Design the seal between a robot's cast base and the flat steel cover that closes it from below. The cover is a disc 278 mm across and 2 mm thick. It sits in a machined recess 280 mm across, whose seat lies 7 mm above the faces of the base's four corner feet, around an opening of about 244 mm, and is held by eight M4 screws on a 262 mm circle, the first at 22.5°. The screw heads are 2.2 mm high and must stay clear of the pedestal, whose top rises 1 mm between the feet: gasket, cover and heads have 6 mm. Inside are cables and a battery circuit; outside are dust, spray and traces of oil, and the joint should reach IP65. The cover comes off now and then for service. One is fitted to each of 400 robots a year.

A flat ring suits a flat cover and needs no groove in the casting. I cut it from soft closed-cell NBR sponge sheet, which stands up to oil, and sheet cutting needs no mould.

The outside matches the cover at 278 mm. The inside is 248 mm, so the rubber lies wholly on metal and can't sag into the opening. That makes a band 15 mm wide. The 4.5 mm screw holes leave at least 4.7 mm of rubber on either side, so the seal runs unbroken both inside and outside them.

The sheet is 2 mm thick and is squeezed to 1.2 mm. It is sponge because the screws stand about 100 mm apart, and solid NBR is too stiff for the thin cover between them. At 60 Shore A, squeezing a solid 1.5 mm sheet by a fifth, to the same 1.2 mm, takes at least 0.9 MPa, or 13.5 N per mm of the 15 mm band. Under that, even a 40 mm wide strip of the cover, held fast at both screws, bows 13.5 × 100⁴ / (384 × 210,000 × 26.7) = 0.6 mm, twice the 0.3 mm of squeeze, so such a joint couldn't be counted on for IP65. Sponge sheet can be 0.4 mm over or under size, so one of 1.5 mm could lie loose in the 1.2 mm gap, while one of 2 mm is always squeezed by a quarter to a half. That needs at most about 0.1 MPa, or 1.5 N per mm, and the cover then bows less than 0.1 mm. Even the thinnest sheet, of 1.6 mm, so keeps at least 1.6 − 1.2 − 0.1 = 0.3 mm of squeeze midway between screws. The screws are turned down just to the 1.2 mm gap, where the cover lies 7 − 1.2 − 2 = 3.8 mm above the feet's faces, and set in thread lock. Gasket, cover and heads then stack to 1.2 + 2 + 2.2 = 5.4 mm, which leaves 0.6 mm of the 6 mm above the pedestal.

The part in build123d (millimetres):

```python
"""Bottom gasket."""

import math
from build123d import *

CLEAR = {3: 3.4, 4: 4.5, 5: 5.5, 6: 6.6, 8: 9, 10: 11, 12: 13.5, 16: 18}
DOWN = (Align.CENTER, Align.CENTER, Align.MAX)


def polar(r, angle):
    return r * math.cos(math.radians(angle)), r * math.sin(math.radians(angle))


def circle_of(d, count, start=0):
    return [polar(d / 2, start + 360 * k / count) for k in range(count)]


MIDDLE = [(0, 0)]


def cut_holes(table):
    for row in table:
        with Locations(*[row.face.location * Pos(*spot) for spot in row.spots]):
            Cylinder(row.d / 2, row.depth, align=DOWN, mode=Mode.SUBTRACT)
            if row.lead:
                Cone(row.d / 2, row.d / 2 + row.lead, row.lead, align=DOWN, mode=Mode.SUBTRACT)


def outline(points, plane=Plane.XY):
    """A sketch through points; a third number rounds that corner."""
    if sum(a[0] * b[1] - a[1] * b[0] for a, b in zip(points, points[1:] + points[:1])) < 0:
        points = points[::-1]
    with BuildSketch(plane) as sketch:
        with BuildLine():
            Polyline(*[p[:2] for p in points], close=True)
        make_face()
        for p in points:
            if len(p) > 2:
                fillet(sketch.vertices().sort_by_distance((*p[:2], 0))[0], p[2])
    return sketch.sketch


def slab(shape, plane, amount, taper=0, mode=Mode.ADD, edge=0):
    """Extrudes an outline (points or a sketch) from a plane, with draft; edge rounds the far end."""
    with BuildPart() as prism:
        extrude(outline(shape) if isinstance(shape, list) else shape, amount=abs(amount), taper=taper)
        if edge:
            fillet(prism.faces().sort_by(Axis.Z)[-1].edges(), edge)
    add(plane * (prism.part if amount > 0 else prism.part.mirror(Plane.XY)), mode=mode)


def pierced(shape, holes=(), windows=()):
    """A flat outline less round holes (diameter, spots) and other outlines."""
    with BuildSketch() as flat:
        add(outline(shape) if isinstance(shape, list) else shape)
        for d, spots in holes:
            with Locations(*spots):
                Circle(d / 2, mode=Mode.SUBTRACT)
        for window in windows:
            add(outline(window) if isinstance(window, list) else window, mode=Mode.SUBTRACT)
    return flat.sketch


def disc(d):
    with BuildSketch() as flat:
        Circle(d / 2)
    return flat.sketch


GASKET_T = 2  # soft closed-cell NBR sponge, squeezed to 1.2
FLOOR_D = 278
FLOOR_SPOTS = circle_of(262, 8, 22.5)
shape = pierced(disc(FLOOR_D), [(CLEAR[4], FLOOR_SPOTS), (FLOOR_D - 30, MIDDLE)])
thickness = GASKET_T
table = ()

with BuildPart() as flat:
    slab(shape, Plane.XY, thickness)
    cut_holes(table)

result = flat.part
```
